A fine needle valve meters gas through a soft plastic bush, which a user could crush by screwing the needle down too hard. This part takes that force instead and keeps the bush in place. Heights are along the needle, from the bush's top face (z = 0).

- The body has a 4.5 bore from the bush up to a floor at z 2, and a 5.5 bore above that.
- The bush fills the 4.5 bore below z 0.
- The needle's 2.03 pin passes through. Above it is a 90 degree cone, whose apex would lie at z 1.2 when shut, and a 4 mm stem.
- Closing force from a hard hand: 250 N.
- Gas rises round the pin and leaves by a side hole that begins at z 3.05; keep both ways free.
- Dry gas, oxygen included; no loose fit or adhesive.
- One per valve, 400 a year.

The closing force has to go from the needle's cone into the body without passing through the bush. A flanged brass ring does this. Seat, bore and shank are turned in one chucking, because a seat out of line would push the needle sideways.

The shank is 4.525 mm, pressed 0.025 mm tight into the 4.5 bore. It reaches from the floor down to z 0 and shuts the bush in. A 5.3 mm head rests on the floor and carries the load: 250 N on 6.2 mm² is 41 MPa.

The 2.8 mm bore leaves 0.38 mm round the pin for gas. At its top a 90 degree seat widens to 3.2 mm at z 2.8, exactly where the needle's cone lies when shut. There 250 N on 1.9 mm² gives about 130 MPa, which half-hard brass bar bears. The top stays below the gas outlet, and a 0.15 mm chamfer on the shank eases pressing.

CAD program (build123d, mm):

```python
"""Stop ring. Pressed in until its head seats. It shuts the bush in and takes the needle's cone, so a hard hand doesn't crush the bush"""

from build123d import *

LINER_EDGE = 0.15
POCKET_D = 4.5
STOP_BORE, STOP_SEAT_D, STOP_HEAD_D, STOP_TOP, STOP_PRESS = 2.8, 3.2, 5.3, 2.8, 0.025  # the ring over the bush
NEEDLE_FLOOR_Z = 2


def section(*points):
    """A half section of (radius, z) or (radius, z, corner radius) points, to revolve about z."""
    with BuildSketch(Plane.XZ) as sketch:
        with BuildLine():
            Polyline(*[p[:2] for p in points], close=True)
        make_face()
        for r, z, corner in [p for p in points if len(p) == 3]:
            fillet(sketch.vertices().sort_by_distance((r, z, 0))[0], corner)
    return sketch.sketch


bore, seat, r, head = STOP_BORE / 2, STOP_SEAT_D / 2, (POCKET_D + STOP_PRESS) / 2, STOP_HEAD_D / 2
with BuildPart() as ring:
    revolve(section((bore, 0), (r - LINER_EDGE, 0), (r, LINER_EDGE), (r, NEEDLE_FLOOR_Z), (head, NEEDLE_FLOOR_Z), (head, STOP_TOP), (seat, STOP_TOP), (bore, STOP_TOP + bore - seat)))

result = ring.part
```
